A short link carries the drive's push and pull from a pipette's handle into its head. The head can be turned against the handle without limit, and comes off for cleaning. Heights are from the top of the column that the link stands on.
- Column (head side): 4.9 mm across, with an M2.5 × 0.45 thread, 6.6 mm deep. The link is screwed in by hand and must seat squarely.
- Drive nut (handle side): a stem 7.6 mm across, its foot at +7. A slot 3.2 mm wide, open to one side, runs 2.95 mm up into a pocket 5.3 mm wide and 2.25 mm high.
- The link must slide into the slot sideways and turn in it freely, with at most 0.1 mm of axial play.
- Force: 80 N either way.
- The link and the nut's stem pass through a 7.84 mm bore.
- Ethanol vapour reaches it.
- One per pipette, 3,000 a year.

Every surface that works here is round or square to the axis, so I turn the link from stainless 303 bar in one chucking. The steel cuts freely and does not rust in damp air or ethanol vapour.

The upper end is a button, 5 mm across and 2 mm thick, on a 3 mm neck. It slides into the nut's slot from the side and turns there when the head is swivelled. The neck is 3 mm long between square faces, and the nut's lips are 2.95 mm, so the play is 0.05 mm. Pull goes through the button's underside, and push through the shoulder below the neck.

The body is 5 mm across and 7 mm long, which gives the fingers something to turn. Fingers would slip on a smooth one, so its middle 5 mm has a straight knurl of 0.5 mm pitch; the 1 mm left plain at each end keeps burrs off the square faces. Rolling the knurl raises it to about 5.25 mm across, which still passes the 7.84 mm bore with 1.3 mm to spare all round.

Below it are 4.5 mm of M2.5 thread and a relief 1.5 mm long. Without the relief, the thread's run-out would keep the shoulder off the column. At 1.9 mm across, the relief is the weakest section: 80 N / 2.84 mm² = 28 N/mm², which is low for this steel.

The part in CadQuery (millimetres):

```python
"""Central rod: the link between the column and the drive nut. The button is up, and the column's top lies at z = 63. Thread and knurl are not drawn; the knurl is straight, of 0.5 mm pitch, from z = 64 to 69."""

import cadquery as cq

COLUMN_TOP, STUD_THREAD, STUD_RELIEF = 63, (2.5, 0.45, 6), (1.9, 1.5)  # M2.5: size, pitch, length
KNOB_D = 5
KNOB_NECK = 3
STEM_FOOT = 70
KNOB_Z = 73
KNOB_TOP = 75

tip = COLUMN_TOP - STUD_THREAD[2]

result = (
    cq.Workplane("XY", origin=(0, 0, tip))
    .circle(STUD_THREAD[0] / 2).extrude(STUD_THREAD[2] - STUD_RELIEF[1])
    .faces("<Z").chamfer(0.3)
    .faces(">Z").workplane().circle(STUD_RELIEF[0] / 2).extrude(STUD_RELIEF[1])
    .faces(">Z").workplane().circle(KNOB_D / 2).extrude(STEM_FOOT - COLUMN_TOP)
    .faces(">Z").workplane().circle(KNOB_NECK / 2).extrude(KNOB_Z - STEM_FOOT)
    .faces(">Z").workplane().circle(KNOB_D / 2).extrude(KNOB_TOP - KNOB_Z)
)
```
